- Closes the front of a truck's tiller arm and ties its two side plates together.
- Datum: the arm's hinge axis; x forward, z up along the arm.
- Side plates: 48 mm between inner faces. Their front edges run from x = 60, z = 28 to x = 64.5, z = 55, then to x = 34, z = 138.
- A second sheet, welded between the side plates, closes the arm's back from z = -8 up.
- With the arm down, the edges between z = 28 and 55 land on a flat stop. Only they may touch it. With the arm upright, this stop lies 54 mm below the hinge, and the spring's upper end 22 mm below the hinge.
- In that position the hinge lugs, between the side plates, reach x = 58, z = 20.
- A handle block fills the arm's top from z = 104, up to x = 29.
- Inside are a spring and cables; hands must stay out.
- Load: a pull of 300 N on the grips, 310 mm above the hinge, from any side.
- 150 a year.

A sheet across the front makes the two side plates and the back sheet work as one box, which resists a sideways pull much better than two separate plates. It is 48 mm wide, to fit between them, and is welded from outside along both edges, from z = 60 up. Lower down, a bead would stand proud of the landing edges and meet the stop first. With 3 mm S235 it is thick enough to weld without burning through.

The front edge changes direction at z = 55, so the strip has one shallow bend there, with an inside radius of 3 mm. Its outer face lies 0.5 to 2.5 mm behind the landing edges, and the side plates alone meet the stop.

It starts at z = 38, which keeps it 18 mm above the hinge lugs when the arm is down. At the top it ends at z = 137, just ahead of the handle block, so no gap is left for fingers there.

The sheet alone does not close the arm's foot. With the arm upright, an opening 92 mm high and 48 mm wide is left between the sheet and the stop. A hand could reach the spring through it, and be crushed when the arm comes down. A longer sheet would strike the lugs, so a folding rubber gaiter with closed sides is asked of the arm's designer: 46 mm wide, fixed to the sheet's lower edge and to the stop ahead of the lugs, opening to 100 mm and folding into the 18 mm left there when the arm is down.

The sheet has two holes for it, 30 mm apart and 7 mm above the lower edge. M4 countersunk screws go in from outside, into a tapped strip behind the rubber; their heads are flush and stay clear of the stop. For the gaiter's other end, two M4 threads are asked of the stop's designer, 30 mm apart and 38 mm ahead of the hinge.

The back is open too: with the arm upright, 46 mm are left between the back sheet and the stop, right at the spring. A second gaiter of the same width and length is asked for there, fixed to the back sheet's lower edge and to the stop behind the spring; its fixings are asked of the designers of those two pieces. Until both gaiters are on, hands can get in, and the arm must not be used.

No gaiter keeps fingers off the stop itself, where the landing edges can still catch them from outside. A hand-crushing warning label, 30 mm wide, is stuck on the sheet above the bend.

The blank is a laser-cut rectangle with two 4.5 mm holes, which are then countersunk.

CAD program (build123d, mm):

```python
"""Tiller front."""

from math import acos, sin, tan
from build123d import *

TILLER_PIVOT = (364, 1062)
TILLER_TOP = 1200
TILLER_HALF = 24
GAITER_SCREWS = [(-15, 7), (15, 7)]  # M4; across the sheet, and up from its lower edge
X, Y, Z = Vector(1, 0, 0), Vector(0, 1, 0), Vector(0, 0, 1)
CUT = Mode.SUBTRACT


def face_up(edges):
    face = Face(Wire(edges))
    return face if face.normal_at().Z > 0 else -face


def outline(*corners):
    """A face through corners (x, y) or (x, y, radius)."""
    points, ends = [Vector(c[0], c[1]) for c in corners], []
    for k, corner in enumerate(corners):
        p = points[k]
        u, v = (points[k - 1] - p).normalized(), (points[(k + 1) % len(points)] - p).normalized()
        r, half = corner[2] if len(corner) > 2 else 0, acos(max(-1, min(1, u.dot(v)))) / 2
        ends.append((p + u * r / tan(half), p + (u + v).normalized() * (r / sin(half) - r), p + v * r / tan(half)) if r else (p, None, p))
    edges = []
    for (a, middle, b), following in zip(ends, ends[1:] + ends[:1]):
        if middle is not None:
            edges.append(Edge.make_three_point_arc(a, middle, b))
        if (following[0] - b).length > 1e-6:
            edges.append(Edge.make_line(b, following[0]))
    return face_up(edges)


def strip(path, t):
    """The section of a bent sheet. path: (x, y) or (x, y, inner radius); the metal lies on its left."""
    points = [Vector(c[0], c[1]) for c in path]
    normals = [Z.cross((b - a).normalized()) for a, b in zip(points, points[1:])]
    near, far = [], []
    for k, (corner, p) in enumerate(zip(path, points)):
        m, n = normals[max(k - 1, 0)], normals[min(k, len(normals) - 1)]
        q, r, left = p + (m + n) * t / (1 + m.dot(n)), corner[2] if len(corner) > 2 else 0, m.cross(n).Z > 0
        near.append((p.X, p.Y, r and r + t * left))
        far.append((q.X, q.Y, r and r + t * (not left)))
    return outline(*near, *reversed(far))


def pad(face, z0, z1, on=Plane.XY, mode=Mode.ADD, taper=0):
    """Extrudes a sketch from z0 to z1 of a plane."""
    on = on if isinstance(on, Plane) else Plane(on)
    extrude(on.offset(z0) * face, amount=z1 - z0, dir=on.z_dir, mode=mode, taper=taper)


def holes(d, spots, z0, z1, on):
    add([Solid.make_cylinder(d / 2, z1 - z0, Plane(on.from_local_coords((*p, z0)), z_dir=on.z_dir)) for p in spots], mode=CUT)


def countersinks(m, spots, z, on):
    """90 degree countersinks for ISO 10642 screws of size m, sunk from z."""
    add([Solid.make_cone(1.12 * m, 0.5 * m, 0.62 * m, Plane(on.from_local_coords((*p, z)), z_dir=on.z_dir * -1)) for p in spots], mode=CUT)


SIDE = Plane((0, 0, 0), x_dir=X, z_dir=-Y)  # sketches in (x, z)
LOWER_FACE = Plane((61, 0, 38), x_dir=Y, z_dir=Vector(17, 0, -1).normalized())  # the outer face below the bend, from its lower edge up

with BuildPart() as p:
    pad(strip([(61, 38), (62, 55, 3), (32, TILLER_TOP - TILLER_PIVOT[1] - 1)], 3), -TILLER_HALF, TILLER_HALF, SIDE)
    holes(4.5, GAITER_SCREWS, -4, 1, LOWER_FACE)
    countersinks(4, GAITER_SCREWS, 0, LOWER_FACE)  # flush heads stay clear of the stop

result = p.part
```
